Design the load plate of a small robot: 10 kg, usually a box 200 mm long and 170 mm wide, held by straps up to 40 mm wide. With x right and y forward from the wheels' midpoint, it lies on two flanges at x ±73 to ±92, y -51 to 143, with M3 threads at x ±79, y -38, 46 and 130. Behind the flanges, the uprights at x ±89 to ±92 have notches 3.5 mm high that end at y -66.5. A tray hangs below from M3 spacers at x ±56, y 14. A stop strip 8 mm wide lies along the rear edge, with M2.5 screws at x ±60, y -62. People will grip the edges. Yearly number: 100.

The flanges leave a clear span of 146 mm, and that settles the thickness. If all 98 N lies along the middle line, the moment is 98 x 146/4 = 3,580 N mm. Three rows of strap slots leave 81 mm of metal on that line, so at 1.5 mm the stress is 118 MPa, which 6061-T6 bears with room to spare.

It is a flat laser blank with two M2.5 threads for the strip. The rear edge, at y -66, tucks into the uprights' notches, so the plate can run out past them: 194 mm wide at its narrowest, near the rear, and 240 mm at the front.

Twenty-one slots of 50 x 8 mm take the straps, and six narrower ones lie outside the uprights. Hands and webbing touch these edges, and the plate is too limp to tumble, so a router breaks the outline and slots by 0.3 mm on both faces.

The model, in CadQuery:

```python
"""Shelf. Slotted load plate, wider at the front; its rear edge is tucked into the brackets' notches.

z is the height over the floor. Edges are drawn sharp: the 0.3 mm break on outline and slots is not modelled.
"""

import cadquery as cq

SIDES = (-1, 1)
CLEAR = {2: 2.4, 2.2: 2.5, 2.5: 2.9, 3: 3.4, 4: 4.5}
SHELF_T, SHELF_Z, SHELF_Y, SHELF_HALF = 1.5, 201.5, (-66, 165), (97, 120)
STOP_W = 8

SHELF_SCREWS = [(s * 79, y) for s in SIDES for y in (-38, 46, 130)]
STOP_SCREWS = [(s * 60, SHELF_Y[0] + STOP_W / 2) for s in SIDES]
HANGER_POINTS = [(s * 56, 14) for s in SIDES]


def mirrored(*half):
    """The corners of an outline that is symmetric about u = 0, from those of one half."""
    return [*half, *((-u, v) for u, v in reversed(half))]


(rear, front), (narrow, wide) = SHELF_Y, SHELF_HALF
shelf = (
    cq.Workplane("XY", origin=(0, 0, SHELF_Z))
    .polyline(mirrored((narrow + 3, rear), (narrow, -42), (wide, front)))
    .close()
    .extrude(SHELF_T)
)
shelf = shelf.edges("|Z").edges(">>Y[1]").fillet(20)
shelf = shelf.edges("|Z and <Y").fillet(3)
shelf = shelf.edges("|Z and >Y").fillet(4)

shelf = (
    shelf.faces(">Z")
    .workplane(origin=(0, 0, 0))
    .pushPoints([(s * x, y) for s in SIDES for x, y in ((97, 35), (101, 88), (105, 135))])
    .slot2D(38, 5, 90)
    .cutThruAll()
    .pushPoints([(20 * i, y) for y in (-22, 54, 118) for i in range(-3, 4)])  # for straps
    .slot2D(50, 8, 90)
    .cutThruAll()
    .pushPoints(SHELF_SCREWS + HANGER_POINTS)
    .circle(CLEAR[3] / 2)
    .cutThruAll()
    .pushPoints(STOP_SCREWS)
    .circle(2.5 / 2)
    .cutThruAll()
)

result = shelf
```
